Beside each pair of ball rows in a linear carriage, this part must hold 4 mm balls from the outside, form the inner side of their end turns, and wipe the rail's flank with little drag. From the rail's centre plane and the mid-plane between rows, balls run 10 mm out and 3.1 to each side, and turn at 4.1 mm radius about an axis 14.1 out on each end face of a 65.6 mm steel body. The body's recess reaches 14.15 out and 7.3 to each side with 1 mm corner radii; a hard insert fills 3.3 to each side, its back flanks sloping at 45 degrees to an apex 16.2 out; the rail's side lies 10 out; end caps have slots 4.9 to 7.3 from the mid-plane, up to 11.95 out, and seals start 9.8 beyond the body (100,000 a year, greased, 10 to 40 °C).

One piece has to guide balls and also bend as a seal, so it is a polyester elastomer of 35 Shore D, injection moulded, parted through the turns' axes, with slides behind the lips.

Two strips join two half spools. Each strip has a wedge that reaches 1.1 mm behind the insert's edge, so the insert traps it without a fastener. Its outer corner is bevelled by 1 mm to clear the recess's radius. A jaw with a 2.2 mm radius reaches over the balls, and the spools carry the same radius round the turn. Their flanges are cut back to 10.3 mm out, clear of the rail.

Each lip slants 0.2 mm into the rail's side from a neck only 0.25 mm thick, with a notch behind it, so it bends easily. The lips run on through the caps to 0.1 mm short of the seals, 85 mm in all, and the tails have 0.4 mm lead-ins.

The part in OpenSCAD (millimetres):

```openscad
// Guide frame. Two guide strips with sealing lips, joined by the inner turns. z = 0 lies between the rows.

$fn = 96;

RAIL_W = 20;
WAIST_Y = 6.2;
RAIL_GAP = 0.3;
LIP_GRIP = 0.2;
PLAY = 0.1;
WAY_D = 4.4;
ROW = 3.1;
TURN_R = 4.1;
LOAD_Y = RAIL_W / 2;
CLEAR_Y = LOAD_Y + RAIL_GAP;
TURN_Y = LOAD_Y + TURN_R;
BODY_L = 65.6;
END_X = BODY_L / 2;
RECESS = 7.3;
V_APEX = 16.2;
RECESS_R = 1;  // the round corners of the body's recess; the strips are bevelled to clear them
INSERT_HALF = 3.3;
FRAME_HALF = 6.4;
FRAME_RIM = 6.2;
STRIP_HALF = RECESS - PLAY;
// a slanted lip stands on each strip, on a thin neck
LIP_Y = LOAD_Y - LIP_GRIP;
LIP_ROOT = 5.9;
LIP_Z = 7;
LIP_NECK = 0.25;
LIP_HEAD = 0.75;
// the notch behind each lip
NOTCH_Y = 11;
HEEL_Y = 11.3;
TAIL_Y = 11.9;
TAIL_Z = 5.4;
TAIL_LEAD = 0.4;
WEB_Y = WAIST_Y + RAIL_GAP;
SEAL_X = 9.8;

edge = INSERT_HALF + PLAY;
top = STRIP_HALF - PLAY;
lip_end = END_X + SEAL_X - PLAY;
eps = 0.01;

// Extrudes a (y, z) section along x, centred
module along_x(length) {
    rotate([90, 0, 90])
        linear_extrude(height = length, center = true)
            children();
}

// Repeats a (y, z) section on the other side of z = 0
module both_rows() {
    children();
    mirror([0, 1, 0]) children();
}

// Half a spool about z, with the ball ways subtracted
module inner_turn() {
    translate([END_X, TURN_Y, 0])
        rotate([0, 0, -90])
            rotate_extrude(angle = 180)
                difference() {
                    polygon([[0, -FRAME_HALF], [TURN_R, -FRAME_RIM], [TURN_R, FRAME_RIM], [0, FRAME_HALF]]);
                    both_rows() translate([TURN_R, ROW]) circle(d = WAY_D);
                }
}

// The outer flanges clear the rail and the lips
module clearance() {
    translate([END_X, 0, 0])
        along_x(2 * TURN_R)
            both_rows()
                polygon([
                    [WEB_Y, ROW], [CLEAR_Y, ROW], [CLEAR_Y, TAIL_Z + eps],
                    [TAIL_Y - eps, TAIL_Z + eps], [TAIL_Y - eps, RECESS], [WEB_Y, RECESS]
                ]);
}

module turns() {
    for (side = [0, 1])
        mirror([side, 0, 0])
            difference() {
                inner_turn();
                clearance();
            }
}

// Each strip has a wedge that hooks behind the insert, and a jaw that reaches over the balls
module strips() {
    along_x(2 * END_X)
        both_rows()
            difference() {
                polygon([
                    [CLEAR_Y, edge], [V_APEX - INSERT_HALF, edge],
                    [TURN_Y, V_APEX - TURN_Y + PLAY], [TURN_Y, STRIP_HALF - RECESS_R],
                    [TURN_Y - RECESS_R, STRIP_HALF], [TAIL_Y, top], [TAIL_Y - eps, top],
                    [TAIL_Y - eps, TAIL_Z + eps], [CLEAR_Y, TAIL_Z + eps]
                ]);
                translate([LOAD_Y, ROW]) circle(d = WAY_D);
            }
}

// The lips run from end seal to end seal
module lips() {
    difference() {
        along_x(2 * lip_end)
            both_rows()
                polygon([
                    [CLEAR_Y, TAIL_Z], [TAIL_Y, TAIL_Z], [TAIL_Y, top], [HEEL_Y, top],
                    [NOTCH_Y, LIP_ROOT], [CLEAR_Y + LIP_NECK, LIP_ROOT],
                    [LIP_Y + LIP_HEAD, LIP_Z], [LIP_Y, LIP_Z], [CLEAR_Y, LIP_ROOT]
                ]);

        // Lead-in chamfers at the tail ends
        for (side = [0, 1])
            mirror([side, 0, 0])
                translate([lip_end, TAIL_Y, 0])
                    linear_extrude(height = 2 * RECESS, center = true)
                        polygon([[eps, -TAIL_LEAD - eps], [eps, eps], [-TAIL_LEAD - eps, eps]]);
    }
}

module frame() {
    union() {
        turns();
        strips();
        lips();
    }
}

frame();
```
